This shaft drives the row of eccentrics that squeezes the line in an infusion pump, at up to 100 rpm. Measured from midway between its two bearings, twelve eccentrics and a spacer with hexagonal bores, 8.14 mm across flats, fill the length to 26 mm on both sides. Two 626 bearings (6 mm bore, 6 mm wide) have their inner faces at 29 mm. A 6 mm wide gear with a 4.92 mm plastic bore starts at -40 mm, and an encoder disc with the same bore, 5 mm long, at +37.5 mm. One eccentric at a time presses with 50 N, and the gear brings up to 0.25 N·m. The shaft lies behind a line that may leak. Yearly, 30,000 are made.

Hexagonal bores suggest starting from hexagon bar: 8 mm across flats, in free-machining stainless steel 303. The flats need no milling; only the two ends are turned.

Between the bearings' centres, 64 mm apart, 50 N bends the shaft by about 0.006 mm, so all eccentrics press alike.

The hexagon stops at 28 mm. A round land of 7.6 mm diameter follows up to 29 mm and gives each bearing's inner ring a true shoulder. The journals are 6.006 mm for a light press fit.

At -40 and +37.5 mm the shaft steps down to 5 mm, which sets the places of gear and disc. Both ends are knurled to grip the plastic bores, and 0.4 mm chamfers lead them in. At 0.25 N·m the 5 mm end sees about 10 MPa of torsion.

The part in CadQuery (millimetres):

```python
"""Camshaft."""

import math

import cadquery as cq

HEX = 8
BEARING_X, JOURNAL, END_D, SHAFT_ENDS, SHOULDERS = 29, 6.006, 5, (-47, 42.5), (-40, 37.5)
HEX_END, LAND, SHAFT_CHAMFER = BEARING_X - 1, HEX - 0.4, 0.4


def bore(start, end, d):
    return cq.Workplane("XY", origin=(0, 0, start)).circle(d / 2).extrude(end - start)


shaft = (
    cq.Workplane("XY")
    .polygon(6, HEX / math.cos(math.pi / 6))
    .extrude(HEX_END, both=True)
    .union(bore(-BEARING_X, BEARING_X, LAND))
    .union(bore(*SHOULDERS, JOURNAL))
    .union(bore(*SHAFT_ENDS, END_D))  # both ends are knurled
    .faces("<Z or >Z")
    .edges()
    .chamfer(SHAFT_CHAMFER)
)

result = shaft
```
